Two catches, one on each side, lock a fused plug onto live busbar trunking; they snap on as it is pushed home, and open when thumb and finger squeeze them with at most 10 N each. From the pin's axis, the box wall is 3.8 mm inward and the casing's side 10.3 mm; the casing's seam bead, 1.2 mm thick and hanging 1.5 mm, bears on the catch 11.1 mm inward and 27.5 mm down, with 80 N when the cable is pulled. The 3 mm steel pin, knurled to 3.15 mm in its middle, turns in lugs 22.6 mm apart; a spring with a 4 mm bore, 7 mm long while the catch is closed, stands on a seat 4.6 mm inward and 7.5 mm up and pushes with 5 to 7 N; there is room 10 mm outward and 42 mm down, and 40,000 are needed a year.

The catch must hold 80 N yet open with a light squeeze, so the pull must not try to turn it. The line from pin to bead leans atan(11.1 / 27.5) = 22°. I rake the hook's face by the same 22°, square to that line, and the load then runs straight through the pin.

Flame-retardant nylon is tough and insulates the fingers. At the hook's throat the arm is 12 x 3.6 mm: 80 N × 4.5 mm / (12 × 3.6² / 6) = 14 MPa, which nylon bears easily.

A heel rests on the box wall and sets the closed position. A 3.2 mm peg guides the spring and meets its seat after 10° of turn, when the hook's tip clears the casing by 2.5 mm. A ramp below the hook spreads the catch as the plug goes on. Squeezed 6 mm above the pin, the pad needs 7 × 7.5 / 6 ≈ 9 N.

The bore grips the knurl in its middle and widens toward both ends. The catch is symmetrical, so one moulding serves both sides.

CAD program (CadQuery, mm):

```python
"""Side catch. About its pin. The hook's face is raked square to the pin, so that a pull doesn't open it."""

from math import radians, tan
import cadquery as cq

DRAFT = 0.5
CASING_H = 20
BEAD_X = 19.7
OVERTRAVEL = 0.5
HOOK_Z = -CASING_H - OVERTRAVEL
CATCH_W = 21.4
ARM_W = 12
PIN_X = 30.8
PIN_Z = 7
PIN_D = 3
SPRING_Z = 14.5
SEAT_X = 26.2
PAD_X = 33.2
HEEL_X = 27
CATCH_TIP, RAKE = 18.2, 22  # the hook reaches round the bead
SPRING_L = PAD_X - SEAT_X


def lean(height, angle):
    return height * tan(radians(angle))


pad, heel, tip, throat = PAD_X - PIN_X, HEEL_X - PIN_X, CATCH_TIP - PIN_X, -8.5
tip_z, throat_z = (HOOK_Z - PIN_Z + lean(BEAD_X - PIN_X - x, RAKE) for x in (tip, throat))

rocker = (
    cq.Sketch()
    .polygon([(0, 1), (2.8, -1.5), (5.9, 5), (5.9, 6.8), (5, 7.3), (4.7, 13), (1.6, 13), (1.6, 11.5), (pad, 10.7), (pad, 4.5), (0, 1)])
    .vertices(">Y")
    .fillet(0.7)
    .reset()
    .circle(3.2)
    .clean()
)
body = cq.Workplane("XZ").placeSketch(rocker).extrude(CATCH_W / 2, taper=DRAFT)

# arm, with the heel that stops it on the base
arm = (
    cq.Workplane("XZ")
    .polyline([(-2, 0), (heel, -3), (heel, -4), (-4.5, -9), (throat, throat_z), (tip, tip_z),
               (tip, tip_z - 1), (-7.5, tip_z - 8), (-6, tip_z - 8), (-1.5, -9), (1, -2)])
    .close()
    .extrude(ARM_W / 2, taper=DRAFT)
)
body = body.union(arm).mirror("XZ", union=True)

# peg that guides the spring and ends the stroke
peg = (
    cq.Workplane("YZ", origin=(pad + 0.5, 0, SPRING_Z - PIN_Z))
    .circle(1.6)
    .extrude(-(SPRING_L - 1))
)

# the middle of the hub takes the pin's knurl
grip_r, inner_r, outer_r = PIN_D / 2 - 0.02, PIN_D / 2 + 0.05, PIN_D / 2 + 0.15
bore = (
    cq.Workplane("XY")
    .polyline([(0, -CATCH_W / 2), (outer_r, -CATCH_W / 2), (inner_r, -CATCH_W / 4), (grip_r, -CATCH_W / 4),
               (grip_r, CATCH_W / 4), (inner_r, CATCH_W / 4), (outer_r, CATCH_W / 2), (0, CATCH_W / 2)])
    .close()
    .revolve(360, (0, 0, 0), (0, 1, 0))
)

result = body.union(peg).cut(bore)
```
